- Upright under a belt conveyor; four carry each of two conveyors.
- Heights from the floor: the cross-bar that rests on it has its underside at 869.1. The 50 x 50 foot plate under it has its top at 75.
- An M16 levelling stem comes up through the middle of the foot plate and stands 27 mm above it.
- The cross-bar is 50.8 mm wide.
- Load: a full conveyor weighs about 255 kg. On an uneven floor two legs may carry it all, so 1,250 N each.
- Indoors, painted with the frame. 160 a year.

Almost any tube would carry 1,250 N, so the neighbours pick the section. A 50.8 mm square tube covers the 50 mm foot plate and matches the cross-bar's width, which gives straight weld lines on all sides. With a 2 mm wall its bore is 46.8, so the levelling stem rises inside it freely.

The wall has 384 mm² of steel, which makes 3.3 MPa. As a free-standing post, 794 mm tall, it has an Euler load of about 124 kN, above the 90 kN at which it yields. I stay at 2 mm because it welds easily by hand.

The leg is S235 tube sawn square to 794.1 mm, with no holes. Both ends get a 0.4 mm chamfer inside and out, to take off the saw burr before people handle it.

CAD program (CadQuery, mm):

```python
"""Trestle leg. It stands on z = 0, which is the top of the foot plate, 75 above the floor."""

import cadquery as cq

EDGE_BREAK = 0.4  # cut edges that lie open to the hand are ground to this chamfer
PICK_Z = 1020
BAR = 50.8
FRAME_TUBE = (BAR, BAR, 2)
LEG_Z = 75
BELT_T = 2
DRUM_D = 76.2
SIDE_LOW = -60
BELT_RISE = DRUM_D / 2 + BELT_T


def tube_blank(section, length):
    """Hollow section (width, depth, wall) along z, as sawn."""
    w, h, wall = section
    bore = (
        cq.Workplane("XY")
        .rect(w - 2 * wall, h - 2 * wall)
        .extrude(length)
        .edges("|Z")
        .fillet(0.5 * wall)
    )
    return (
        cq.Workplane("XY")
        .rect(w, h)
        .extrude(length)
        .edges("|Z")
        .fillet(1.5 * wall)
        .cut(bore)
    )


TRESTLE_Z = PICK_Z - BELT_RISE + SIDE_LOW - BAR
section = FRAME_TUBE
length = TRESTLE_Z - LEG_Z

result = tube_blank(section, length).faces("<Z or >Z").edges().chamfer(EDGE_BREAK)
```
